Fifty thousand times a year, a servo's body is closed from below by this cover, which also keeps the control board in place and helps to grip the lead. Heights run from the servo's base and x from its middle toward the lead: the cover meets a rim of 41.0 x 20.5 mm, 18.0 wide and 38.5 long inside, at z 4.3; four 2 mm screws at x ±17.9, y ±7.7 have heads 3.3 across and 1.2 high that may not stand below the base. The board is 15.6 wide, lies from z 3.5 to 4.3 and ends at x 13.6, where a tug on the lead would drag it toward +x; a rubber grommet with a neck of 5.6 x 3.0, 3 mm long, is centred at z 3.7 in the +x end wall and reaches up past the rim into the part above.

The cover carries little more than the screws' clamp, so plain PA6 is enough. It is injection moulded as a tray with a 1.0 floor and sides that taper by 5 degrees.

The corners are cut away 1.8 high, so the 1.2 heads stay 0.6 above the base; the columns over them take the clamp. Low lips, 1.0 high with 0.1 of play, place the cover in the rim.

Two ribs stop 0.1 under the board's edges. Two blocks stand 0.1 beyond its end, so a tug on the lead can shift the board by no more than that.

The grommet's notch is 5.3 wide and 2.7 high over both case parts, 0.3 less than the neck each way. The wall alone is too thin to grip a 3 mm neck, so two ribs, 0.9 wide, carry the notch's floor inward.

CAD program (build123d, mm):

```python
"""Bottom cover."""

import math
from build123d import *

LOW_SEAM = 4.3  # where the bottom cover's taper starts
LOW_L, LOW_W, LOW_R = 41.0, 20.5, 1.0  # the middle case's draft widens it toward its open end
WALL = 1.0  # covers
MID_WALL = 1.25
ROOM_R, FLOOR_R = 0.4, 0.3  # inside corners, upright and level
BLEND = 0.5  # how far a rib runs into the wall that carries it
LEAD_IN = 0.3
SCREW_X = 17.9
SCREW_Y = 7.7
SCREW_HOLE_D = 2.2
TOP_COLUMN_R = 1.9
RELIEF_R, RELIEF_H, BOTTOM_CHAMFER, BOTTOM_DRAFT = 2.2, 1.8, 0.5, 5
LOW_LIP_T, LOW_LIP_H, LOW_LIP_PLAY, LOW_LIP_X, LOW_LIP_Y = 0.8, 1.0, 0.1, (2.0, 7.0), (3.9, 5.1)
OUTPUT_X = 10.1
GAP = 0.05
BOARD_X = (-15.2, 13.6)
BOARD_T = 0.8
BOARD_REST_T, BOARD_REST_Y, BOARD_PLAY = 0.85, 6.9, 0.1
LEAD_Z = 3.7
NOTCH_W, NOTCH_H = 5.3, 2.7
GROMMET_NECK = 3.0
JAW_T, JAW_PITCH = 0.9, 2.6  # ribs under the neck, which carry the notch's grip along it
GROMMET_X = LOW_L / 2 + GAP
JAW_X = GROMMET_X - GROMMET_NECK + GAP
UP = (Align.CENTER, Align.CENTER, Align.MIN)
CORNERS = [(sx * SCREW_X, sy * SCREW_Y) for sx in (1, -1) for sy in (1, -1)]


def level(z):
    return Plane.XY.offset(z)


def corner_blocks(radius):
    """Four blocks that reach in from the case's corners and wrap the screws."""
    size = 4 * radius + 2
    with BuildSketch(mode=Mode.PRIVATE) as blocks:
        with Locations(*[(x + math.copysign(size / 2 - radius, x), y + math.copysign(size / 2 - radius, y)) for x, y in CORNERS]):
            RectangleRounded(size, size, radius)
    return blocks.sketch


def room_plan(length, width, column_r, grow=0.0):
    """The inside of a case part: a rectangle less the four screw columns, widened all round by grow."""
    half_l, half_w = length / 2 + grow, width / 2 + grow
    with BuildSketch(mode=Mode.PRIVATE) as plan:
        Rectangle(2 * half_l, 2 * half_w)
        add(corner_blocks(column_r - grow), mode=Mode.SUBTRACT)
        fillet([v for v in plan.vertices() if abs(v.X) > half_l - 0.01 or abs(v.Y) > half_w - 0.01], ROOM_R + grow)
    return plan.sketch


def notch_outline():
    """The grommet's notch across the lower seam, seen along x; each half opens toward the seam."""
    half = [(NOTCH_W / 2, LEAD_Z - NOTCH_H / 2), (NOTCH_W / 2, LOW_SEAM - LEAD_IN), (NOTCH_W / 2 + LEAD_IN, LOW_SEAM), (NOTCH_W / 2, LOW_SEAM + LEAD_IN), (NOTCH_W / 2, LEAD_Z + NOTCH_H / 2)]
    with BuildSketch(Plane.YZ.offset(JAW_X - BLEND), mode=Mode.PRIVATE) as notch:
        Polygon(*half, *[(-y, z) for y, z in half[::-1]], align=None)
    return notch.sketch


inner_x, inner_y = (size / 2 - MID_WALL for size in (LOW_L, LOW_W))
lip_x, lip_y = (inner - LOW_LIP_PLAY - LOW_LIP_T / 2 for inner in (inner_x, inner_y))
lip_end_l, lip_side_l = LOW_LIP_Y[1] - LOW_LIP_Y[0], LOW_LIP_X[1] - LOW_LIP_X[0]
with BuildPart() as cover:
    with BuildSketch(level(LOW_SEAM)):
        RectangleRounded(LOW_L, LOW_W, LOW_R)
    extrude(amount=-LOW_SEAM, taper=BOTTOM_DRAFT)
    extrude(corner_blocks(RELIEF_R), RELIEF_H, mode=Mode.SUBTRACT)
    chamfer(cover.faces().sort_by(Axis.Z)[0].edges(), BOTTOM_CHAMFER)

    # Tray, stepped over the reliefs
    for floor_z, column_r in ((RELIEF_H + WALL, TOP_COLUMN_R), (WALL, RELIEF_R + WALL)):
        with BuildPart(mode=Mode.SUBTRACT) as room:
            extrude(level(floor_z) * room_plan(2 * inner_x, 2 * inner_y, column_r), LOW_SEAM)
            fillet(room.faces().sort_by(Axis.Z)[0].edges(), FLOOR_R)

    # Lips that enter the middle case, on feet that join the wall
    for foot, z0, z1 in ((BLEND, WALL, LOW_SEAM), (0, LOW_SEAM, LOW_SEAM + LOW_LIP_H)):
        with BuildSketch(level(z0)):
            with GridLocations(2 * lip_x + foot, sum(LOW_LIP_Y), 2, 2):
                Rectangle(LOW_LIP_T + foot, lip_end_l)
            with GridLocations(sum(LOW_LIP_X), 2 * lip_y + foot, 2, 2):
                Rectangle(lip_side_l, LOW_LIP_T + foot)
        extrude(amount=z1 - z0)
    chamfer(cover.edges().group_by(Axis.Z)[-1], LEAD_IN)

    # Stops at the board's end, which limit its shift when the lead is pulled
    stop_x = BOARD_X[1] + BOARD_PLAY
    with BuildSketch(*[Plane.XZ.offset(side * sum(LOW_LIP_Y) / 2) for side in (1, -1)]):
        Polygon((stop_x, WALL), (lip_x, WALL), (lip_x, LOW_SEAM), (stop_x + LEAD_IN, LOW_SEAM), (stop_x, LOW_SEAM - LEAD_IN), align=None)
    extrude(amount=lip_end_l / 2, both=True)

    # Rests under the board, and the lower jaws on the grommet
    with BuildSketch(level(WALL)):
        with GridLocations(0, BOARD_REST_Y + inner_y + BLEND, 1, 2), Locations((OUTPUT_X, 0)):
            Rectangle(BOARD_REST_T, inner_y + BLEND - BOARD_REST_Y)
        with Locations((JAW_X, 0)), GridLocations(0, JAW_PITCH, 1, 2):
            Rectangle(inner_x + BLEND - JAW_X, JAW_T, align=(Align.MIN, Align.CENTER))
    extrude(amount=LOW_SEAM - BOARD_T - BOARD_PLAY - WALL)
    with Locations(*CORNERS):
        Cylinder(SCREW_HOLE_D / 2, LOW_SEAM, align=UP, mode=Mode.SUBTRACT)
    extrude(notch_outline(), GROMMET_NECK + WALL, dir=(1, 0, 0), mode=Mode.SUBTRACT)

result = cover.part
```
